Each robot has two of these, the same part turned half round, so 60 a year. It carries an arm's shoulder joint and servo on the top deck. z from the floor, x outward, y to the rear.

- Deck top: z 760.9. M4 screws come up through it at x 100, y ±40.
- Two tie beams, 20 square with M5 end threads, butt against the inner face at x 117.5, y ±50, z 838.
- Joint axis: along x at y 0, z 808. The housing has a 28 spigot and three M3 screws on a 37 circle, at 60, 180 and 300 degrees from the rear.
- Servo axis 42 behind it, within 0.1; horn 19 across; M2.5 screws 8 before and 32 behind that axis, 11 above and below.
- A cover is held by M4 screws at y ±70, z 838.

A visitor may pull the hand, 370 below the joint, sideways with 80 N. Indoors.

The pull gives 80 x 0.37 = 30 N m, which tries to fold the plate outward. Deck and beams hold it 77 mm apart. Together with the 80 N itself that puts about 415 N on the deck and 335 N on the beams, so the plate bends with some 19.6 N m just under the joint. There the bore, the servo's opening and a screw hole leave 105 mm of the 156 mm width. At 3.04 mm thick that is 121 MPa, about a third of what S355 yields at, even without counting the housing's stiffening.

An L of one sheet is enough: a foot 32 mm deep turned inward over the deck screws, and an upright ending 10 mm above the beams' middles. Self-clinching nuts take the deck's and the cover's M4 screws, where no spanner reaches.

Laser cutting and bending make the shape. The gears' distance needs better, so the 28 mm bore and the servo's close 2.6 mm holes are finished after the bend. The bracket is zinc plated, with the bore masked.

The part in build123d (millimetres):

```python
"""Shoulder bracket."""

import math
from build123d import *

CUT = Mode.SUBTRACT
SHOULDER_Z = 808
ARM_X = 209
PLATE = 4.76
SHEET = 3.04
CLEAR = {2: 2.2, 2.5: 2.9, 3: 3.4, 4: 4.5, 5: 5.5, 6: 6.6}  # clearance holes
CLINCH_HOLE = 5.4  # for M4 self-clinching nuts
CHASSIS_Z = 42
FLOOR = CHASSIS_Z + PLATE
POST = 20
POST_L = 235
DECK_Z = [FLOOR + POST_L + k * (POST_L + SHEET) for k in range(3)]  # undersides of the lower, waist and shoulder deck
PRESS = 0.01  # a seat is so much smaller than its bearing or dowel, N7
SERVO_HOLES = [(u, v) for u in (-8, 32) for v in (-11, 11)]
HORN_D = 19
PILOT_PLAY, SERVO_HOLE = 0.04, 2.6  # a housing's pilot bore and its servo's close holes hold the gears' centres within 0.1
MODULE = 1
PINION_TEETH = 24
SMALL_TEETH = 36
LARGE_TEETH = 60
SPIGOT = 2.5
SMALL_CENTRES, LARGE_CENTRES = (MODULE * (PINION_TEETH + teeth) / 2 for teeth in (SMALL_TEETH, LARGE_TEETH))
SPINE_X = 12
FLANGE_L = 8
SHOULDER_X = POST_L / 2 + SHEET  # two posts lie between the shoulder brackets as beams
SHOULDER_L = ARM_X - SPINE_X - SHEET - FLANGE_L - 1 - SHOULDER_X
SHOULDER_PCD = 37
HOUSING_TURNS = (60, 180, 300)
SHOULDER_W, SHOULDER_FOOT, SHOULDER_BOLTS = 156, 32, [(100, -40), (100, 40)]
BEAM_Y = 50
BEAM_Z = 838
CAP_SCREW_Y = 70
SHOULDER_HOUSING = (-SHOULDER_L, [(40, SHOULDER_L - 14), (44, 14), (28 - PILOT_PLAY, SPIGOT)], [(24 - PRESS, 5), (22, SHOULDER_L + SPIGOT - 10), (24 - PRESS, 5)], 0.4)


def folded(corners, thickness, bend=1.25):
    """The section of a bent sheet whose middle runs through these corners; bend: the inner radius, in thicknesses."""
    points = [Vector(*p) for p in corners]
    ways = [(b - a).normalized() for a, b in zip(points, points[1:])]
    square = [Vector(-w.Y, w.X) for w in ways]
    out = [square[0], *((a + b) / (1 + a.dot(b)) for a, b in zip(square, square[1:])), square[-1]]
    left, right = ([p + o * way * thickness / 2 for p, o in zip(points, out)] for way in (1, -1))
    with BuildSketch() as section:
        Polygon(*(right + left[::-1]), align=None)
        for k in range(1, len(points) - 1):
            inner, outer = (left[k], right[k]) if ways[k - 1].cross(ways[k]).Z > 0 else (right[k], left[k])
            for corner, radius in ((outer, (bend + 1) * thickness), (inner, bend * thickness)):
                fillet(section.vertices().sort_by_distance(corner)[0], radius)
    return section.sketch


def ring_of(pcd, turns):
    return [(pcd / 2 * math.cos(math.radians(t)), pcd / 2 * math.sin(math.radians(t))) for t in turns]


def pilot_bore(housing):
    return round(housing[1][-1][0] + PILOT_PLAY, 2)


def joint_holes(housing, pcd, centres, turns=HOUSING_TURNS):
    """The holes that a plate needs for a joint: the housing's spigot and screws, the servo's horn and screws."""
    with BuildSketch() as holes:
        Circle(pilot_bore(housing) / 2)
        with Locations(*ring_of(pcd, turns)):
            Circle(CLEAR[3] / 2)
        with Locations((centres, 0)):
            Circle(HORN_D / 2 + 0.5)
            with Locations(*SERVO_HOLES):
                Circle(SERVO_HOLE / 2)
    return holes.sketch


def across(z, y=0.0):
    """A plane that looks along +x."""
    return Plane((0, y, z), (0, 1, 0), (1, 0, 0))


SHOULDER_JOINT = Plane((SHOULDER_X, 0, SHOULDER_Z), (0, 1, 0), (-1, 0, 0))

x, low = SHOULDER_X - SHEET / 2, DECK_Z[2] + 1.5 * SHEET
with BuildPart() as bracket:
    extrude(Plane.XZ * folded([(SHOULDER_X - SHOULDER_FOOT, low), (x, low), (x, BEAM_Z + POST / 2)], SHEET, 2), SHOULDER_W / 2, both=True)
    fillet(bracket.edges().filter_by(Axis.X).group_by(Axis.Z)[-1], 6)
    extrude(SHOULDER_JOINT * joint_holes(SHOULDER_HOUSING, SHOULDER_PCD, LARGE_CENTRES), SHEET, mode=CUT)
    for y, d in ((BEAM_Y, CLEAR[5]), (CAP_SCREW_Y, CLINCH_HOLE)):
        with Locations(across(BEAM_Z).offset(SHOULDER_X)), GridLocations(2 * y, 0, 2, 1):
            Hole(d / 2, 4)
    with Locations((0, 0, low + SHEET / 2)), Locations(*SHOULDER_BOLTS):
        Hole(CLINCH_HOLE / 2, 4)

result = bracket.part
```
